We need the top, left side and rear of a power supply's 73.5×185×40 mm body. A carrier of 0.76 mm sheet forms the floor, right wall and face. Positions are in mm from left side (x), face (y) and underside (z).

The fan fills x1.6–41.6, y0.8–28.8 and reaches z40.2. The plug inlet, x43.2–63.2, top z35.95, must be kept from rising. A circuit board 65 wide leaves at the rear, top z6.6; 5 l/s of air enters above it.

The carrier offers M3 threads at x68.6/y5.2 (top) and y33/z11.2, y33/z29.2 (left, passing on up to 75 N), slots in its right wall at y80.5 and 169, open above z36 and running 2.8 forward under the wall's edge up to z38, and floor hooks at left, y78 and 177, 4 wide with 2.5 toes that point rearward at z2.3–4. The cover slides 3.5 forward to engage.

An earthing spring under the top needs openings for four 4.6-wide fingers at x21.7, 30, 39.4, 47.7, y43.2–55.8, and Ø3 flush rivets at x27.2 and x42.2, y60.5. A 50×70 label must not stand proud. Yearly need: 100,000.

Galvanised steel of 0.76 mm, like the sheet it hooks into, made in a progressive die.

The fan stands higher than the top, so the top is cut away over it. Next to the cut-out a lip folds down to z 36.2 and traps the inlet with 0.25 mm of play.

Two hooks fold down from the right edge into the wall's slots, and two slots in the left wall take the floor's hooks. With 0.3 mm of play in height they slide home without forcing. Only three countersunk screws are then needed, and their heads lie flush for the bay.

The rear grille ends 1.2 mm above the board. It has 11 x 5 square holes of 4.7 mm at 5.6 mm pitch. The webs are 0.9 mm, still wider than the sheet is thick, and the open area is about 1,210 mm2, so air enters at 4.1 m/s. Flanges on both sides stiffen it.

The label lies in a recess 0.3 mm deep.

CAD program (CadQuery, mm):

```python
"""Cover. Top, left wall and rear grille."""

import cadquery as cq

W, L, H = 73.5, 185, 40
T = 0.76                          # sheet, and the inside radius of its bends
B, M = 2 * T, T / 2               # a bend's outside radius; the sheet's middle
PLAY, RELIEF = 0.04, 1.2
LAP = T + PLAY                    # the outside of a flange that lies within a wall
WELL_X, WELL_Y = 42, 29.7         # cut-out round the fan
TOP_HOOKS, FLOOR_HOOKS = (80.5, 169), (78, 177)
HOOK, TOE, HOOK_H, TOE_H, SLIDE, HOOK_PLAY = 4, 2.5, 4, 1.7, 3.5, 0.3
NOTCH_Y = (54, 74)
WALL_NOTCH_Y = (37.5, 42.5)
RECESS, RECESS_Y, RECESS_DEPTH = (65, 102), 120, 0.3
VENT, VENT_PITCH, VENTS, VENT_Z = 4.7, 5.6, (11, 5), 23   # rear grille
TOP_SCREW = (68.6, 5.2)
SIDE_SCREWS = [(33, 11.2), (33, 29.2)]   # y, z in the left wall; they pass on up to 75 N
SCREW_HEAD = 5.2
SCREW_NECK = 4.2
RIVET_HOLE = 3.1
RIVET_HEAD = 4
SPRING_X = 34.7
FINGER_XS = (-13, -4.7, 4.7, 13)
FINGER_W = 4.6
FINGER_Y = (43.2, 55.8)
SPRING_RIVETS = [(-7.5, 60.5), (7.5, 60.5)]
INLET_X = 53.2
INLET_Z = 22.2
INLET_W = 20
INLET_H = 27.5
BOARD_Z, BOARD_T = 5, 1.57
DECK = BOARD_Z + BOARD_T


def side(x):
    """Workplane (y, z) at x; it extrudes toward +x."""
    return cq.Workplane("YZ", origin=(x, 0, 0))


def front(y):
    """Workplane (x, z) at y; it extrudes toward -y."""
    return cq.Workplane("XZ", origin=(0, y, 0))


def level(z):
    return cq.Workplane("XY", origin=(0, 0, z))


def block(x0, x1, y0, y1, z0, z1):
    return cq.Workplane("XY", origin=(x0, y0, z0)).box(x1 - x0, y1 - y0, z1 - z0, centered=False)


def folded(plane, width, points, t=T, r=T):
    """Sheet of thickness t whose middle follows the points, with square bends of inside radius r."""
    bend = r + t / 2
    section = plane.moveTo(*points[0])
    for path in (points, points[::-1]):                   # out along one face, back along the other
        path = [cq.Vector(*p) for p in path]
        runs = [(b - a).normalized() for a, b in zip(path, path[1:])]
        offsets = [cq.Vector(-d.y, d.x) * (t / 2) for d in runs]
        start, end = path[0] + offsets[0], path[-1] + offsets[-1]
        section = section.lineTo(start.x, start.y)
        for i, corner in enumerate(path[1:-1]):
            p = corner - runs[i] * bend + offsets[i]
            q = corner + runs[i + 1] * bend + offsets[i + 1]
            section = section.lineTo(p.x, p.y).tangentArcPoint(q, relative=False)
        section = section.lineTo(end.x, end.y)
    return section.close().extrude(width)


def countersinks(body, plane, places, hole, head):
    """Through one sheet, from its outer face."""
    return body.copyWorkplane(plane).pushPoints(places).cskHole(hole, head, 90, depth=T)


OUTSIDE = {"left": cq.Workplane("ZY"),      # places on it are (z, y)
           "top": level(H)}
SPRING_HOLES = [(SPRING_X + x, y) for x, y in SPRING_RIVETS]
INLET_L = INLET_X - INLET_W / 2
LINTEL = INLET_Z + INLET_H / 2

edge, back = W - LAP - B, L - B - 0.8
cover = (
    folded(front(L), L, [(M, 0), (M, H - M), (W - LAP - M, H - M), (W - LAP - M, H - HOOK_H - 0.5)])
    .cut(block(B, WELL_X, 0, WELL_Y, 0, H))
    .cut(block(B, W, 0, B + 0.1, 0, H))
    .cut(block(0, W, back, L, H - B - 0.8, H))
)
gaps = [(0, 11), NOTCH_Y, (L - 5, L)] + [(y - TOE - RELIEF, y + HOOK + SLIDE + 0.5) for y in TOP_HOOKS]
for y0, y1 in gaps:                                       # the inner flange is broken here
    cover = cover.cut(block(edge, W, y0, y1, 0, H))
cover = cover.union(block(edge - 3, W - LAP, B + 0.1, 11 - RELIEF, H - T, H).edges("|Z").fillet(1.2))
for y in TOP_HOOKS:
    cover = cover.union(folded(front(y + HOOK), HOOK, [(edge - 1, H - M), (W - M, H - M), (W - M, H - HOOK_H)]))
    cover = cover.union(block(W - T, W, y - TOE, y + HOOK, H - HOOK_H, H - HOOK_H + TOE_H))

# Lip that keeps the inlet down
cover = cover.union(folded(side(INLET_L + 0.1), INLET_W - 0.2, [(4, H - M), (M, H - M), (M, LINTEL + 0.25)]))
cover = cover.cut(block(INLET_X - 2.5, INLET_X + 6.5, 0, 3.2, H - B, H))

# Rear grille with its stiffening flanges
cover = cover.union(folded(side(B + 0.8), edge - B - 0.8, [(back - 1, H - M), (L - M, H - M), (L - M, DECK + 1.2)]))
cover = cover.union(folded(level(DECK + 1.2), H - DECK - 4.5,
                           [(LAP + M, L - 3.8), (LAP + M, L - M), (W - LAP - M, L - M), (W - LAP - M, L - 3.8)]))

for y in FLOOR_HOOKS:
    cover = cover.cut(block(0, T, y - SLIDE - 0.2, y + HOOK + 0.1, 0, HOOK_H))
    cover = cover.cut(block(0, T, y, y + HOOK + TOE + 0.3, HOOK_H - TOE_H - HOOK_PLAY, HOOK_H))
cover = cover.cut(block(0, T, *WALL_NOTCH_Y, -1.5, 1.5).edges("|X").fillet(0.6))


def recess(z):
    """Shallow recess for the label, with its rim at z."""
    outline = cq.Sketch().rect(*RECESS).vertices().fillet(2)
    return (
        cq.Workplane("XY", origin=(W / 2, RECESS_Y, z - RECESS_DEPTH))
        .placeSketch(outline)
        .extrude(RECESS_DEPTH, taper=-45)
    )


cover = cover.union(recess(H - T)).cut(recess(H))

for x in FINGER_XS:
    window = block(SPRING_X + x - FINGER_W / 2 - 0.4, SPRING_X + x + FINGER_W / 2 + 0.4, *FINGER_Y, H - T, H)
    cover = cover.cut(window.edges("|Z").fillet(0.4))

cover = countersinks(cover, OUTSIDE["top"], SPRING_HOLES, RIVET_HOLE, RIVET_HEAD)
cover = countersinks(cover, OUTSIDE["top"], [TOP_SCREW], SCREW_NECK, SCREW_HEAD)
cover = countersinks(cover, OUTSIDE["left"], [(z, y) for y, z in SIDE_SCREWS], SCREW_NECK, SCREW_HEAD)

vents = (
    cq.Workplane("XZ", origin=(W / 2, L, VENT_Z))
    .rarray(VENT_PITCH, VENT_PITCH, *VENTS)
    .rect(VENT, VENT)
    .extrude(T)
    .edges("|Y")
    .fillet(0.4)
)
cover = cover.cut(vents)

result = cover
```
